This hook latches a lid and works as a crank. Datum: its pivot axis, with the handle down. It sits on a 9.95 mm shaft with two horizontal flats 7 mm apart. Straight below, a fixed 4 mm cross pin has its centre at 30.5 mm. It bridges a slot 5 mm wide whose floor is 42 mm below the pivot. The hook must hold the pin from beneath, and leave it entirely when the handle swings up 70 degrees, which carries the hook's lower end forward. Tall labware can hold the lid about 2 mm high as it engages.

A 5.9 mm rod rides in the hook, 17 mm from the pivot and 5 degrees to the rear of straight down. It pushes up with as much as 200 N. A catch must also find a stop with the handle at 69 and at 57 degrees. Its nose reaches in to 40.5 mm from the pivot, 5 degrees below straight forward, and presses with 180 N. Both sides use the same part: 4,000 a year.

Everything lies in one plane, so the hook is a flat laser-cut plate, 3 mm thick, with 1 mm free on either side in the slot. The claw's face is an arc of 32.5 mm radius about the pivot, which just touches the underside of the pin and doesn't lift it as the hook turns. Its back is at 40.5 mm, 1.5 mm above the slot's floor. Toward the tip the face opens to 35 mm, and this ramp draws a high lid down by up to 2.5 mm.

Two teeth, 2.5 mm high, stand on the back at 15.5 and 27.5 degrees forward of straight down. They meet the catch at the two handle angles.

Strength is ample: as the claw engages, even 200 N near its tip, about 33 mm from its root, gives some 205 MPa in its 8 x 3 mm section. Wear decides the material, since claw and teeth slide under load. Stainless 420 is hardened to 48 HRC after the keyed hole is broached, and then tumbled to smooth the edges.

CAD program (OpenSCAD, mm):

```openscad
// Hook.

$fn = 96;

HEAVY = 3;
BLOCK_Y = 70;
LATCH_Z = 193.5;
LATCH_PIN = 4;
PIVOT = [BLOCK_Y, 224];
PIVOT_D = 10;
PIVOT_FLATS = 7;
KEYHOLE = [PIVOT_D + 0.2, PIVOT_FLATS + 0.05];  // the flats are broached
CRANK = 17;
PAST_CENTRE = 5;
ROD = 6;
CLAW = 40.5;
CLAW_TIP = 59;
TEETH = [-105.5, -117.5];  // the catch takes them with the handle at 69 and 57 degrees
TOOTH = 2.5;
TOOTH_PITCH = 12;

reach = PIVOT[1] - LATCH_Z + LATCH_PIN / 2;
heel = TEETH[1] - TOOTH_PITCH;
crank = polar(CRANK, PAST_CENTRE - 90);

function polar(radius, degrees, about = [0, 0]) =
    about + radius * [cos(degrees), sin(degrees)];

function arc(radius, from, to, about = [0, 0], step = 0.5) =
    let (n = ceil(abs(to - from) / step))
    [for (i = [0 : n]) polar(radius, from + (to - from) * i / n, about)];

module double_d(d, flats) {
    intersection() {
        circle(d = d);
        square([d + 2, flats], center = true);
    }
}

// Two circles and the tangents between them.
module fairing(a, ra, b, rb) {
    hull() {
        translate(a) circle(ra);
        translate(b) circle(rb);
    }
}

module slot_arc(radius, from, to, width) {
    r = width / 2;
    polygon(concat(
        arc(radius + r, from, to),
        arc(r, to, to + 180, polar(radius, to), step = 3),
        arc(radius - r, to, from),
        arc(r, from + 180, from + 360, polar(radius, from), step = 3)
    ));
}

module claw() {
    tip = CLAW_TIP - 90;
    face_end = CLAW_TIP - 112;
    ramp_end = reach + 2.5;
    nose = (CLAW - ramp_end) / 2;

    // the ramp leaves the face tangentially, so its centre is on the radius through the face's end
    ramp_offset = (pow(reach, 2) - pow(ramp_end, 2))
        / (2 * (reach - ramp_end * cos(tip - face_end)));
    ramp_centre = polar(ramp_offset, face_end);
    to_end = polar(ramp_end, tip) - ramp_centre;

    polygon(concat(
        arc(reach, heel, face_end),
        // draws the lid down against tall tubes
        arc(reach - ramp_offset, face_end, atan2(to_end[1], to_end[0]), ramp_centre, step = 0.1),
        arc(nose, tip + 180, tip, polar(ramp_end + nose, tip), step = 3),
        arc(CLAW, tip, heel)
    ));
}

module teeth() {
    polygon(concat(
        [[0, 0]],
        [for (a = TEETH) each [polar(CLAW, a), polar(CLAW + TOOTH, a - 1)]],
        [polar(CLAW, heel)]
    ));
}

module hook() {
    linear_extrude(HEAVY)
        difference() {
            union() {
                claw();
                for (end = [polar(CLAW - 7, heel), polar(CLAW - 7.5, -107), crank])
                    fairing([0, 0], 10, end, 7);
                teeth();
            }
            slot_arc(reach - 3, -94, -60, 6);
            double_d(KEYHOLE[0], KEYHOLE[1]);
            translate(crank) circle(d = ROD);
        }
}

hook();
```
